Two flat spiral springs rewind a hose reel, and they need a greased housing that is also the middle of the hose drum. This part is its floor and side wall; a separate 1 mm lid, 257.5 mm in diameter, closes it.

Take the floor's outer face as datum. The springs are 60 mm wide and sit on a 46 mm arbor, which must not escape. A 25 mm shaft passes through the middle. Four shouldered studs at 120 mm radius, 90° apart, hold floor and lid 61 mm apart inside, with M5 ends. The springs' outer eyes hang on two of them and reach 125 mm radius.

At either end the drum goes on at 131.7 mm radius, and the next piece at the lid end starts at 66.5 mm. Hose winds straight on to the wall. Each spring pulls its stud with about 67 N. Weather and diesel reach the outside. We build 4,000 a year; the press takes blanks up to 400 mm.

A drawn cup gives a floor and wall with no seam to leak grease or mark the hose. Outside it is 260 mm in diameter and 65.5 mm deep, which needs a blank of about √(260² + 4 x 260 x 65) = 368 mm. That fits the press, and at 1.4 times the cup's diameter it draws in one stroke.

It is 1 mm galvanised DX51D, so the inside needs no paint. The bottom corner has a 4 mm inside radius for the draw. The bore of 258 mm clears the spring eyes by 4 mm and takes the lid with 0.25 mm all round. The wall runs 2.5 mm past the lid's outer face and stops 1 mm short of the next piece.

The drum's surface steps down only 1.7 mm from its neighbours, so the hose has a nearly level bed. The 34 mm centre hole clears the shaft by 4.5 mm and is smaller than the arbor, which therefore stays in. Four 5.5 mm holes take the studs.

CAD program (CadQuery, mm):

```python
"""Barrel. The middle of the drum. With lid, studs and its own nuts it is a closed, greased case, which is changed whole, springs and arbor inside."""

import cadquery as cq

M5_HOLE = 5.5
DRUM_BOLT_R = 120
BARREL_T = 1
BARREL_R = 130
BARREL_FILLET = 4
BARREL_Y = 31.5
BARREL_RIM_Y = 34
BARREL_HOLE = 34

result = (
    cq.Workplane("XY")
    .circle(BARREL_R)
    .extrude(-(BARREL_Y + BARREL_RIM_Y))
    .faces(">Z")
    .edges()
    .fillet(BARREL_FILLET + BARREL_T)
    .faces("<Z")
    .shell(-BARREL_T)
    .faces(">Z")
    .workplane(origin=(0, 0, 0))
    .hole(BARREL_HOLE)
    .faces(">Z")
    .workplane(origin=(0, 0, 0))
    .polarArray(DRUM_BOLT_R, 0, 360, 4)
    .hole(M5_HOLE)
)
```
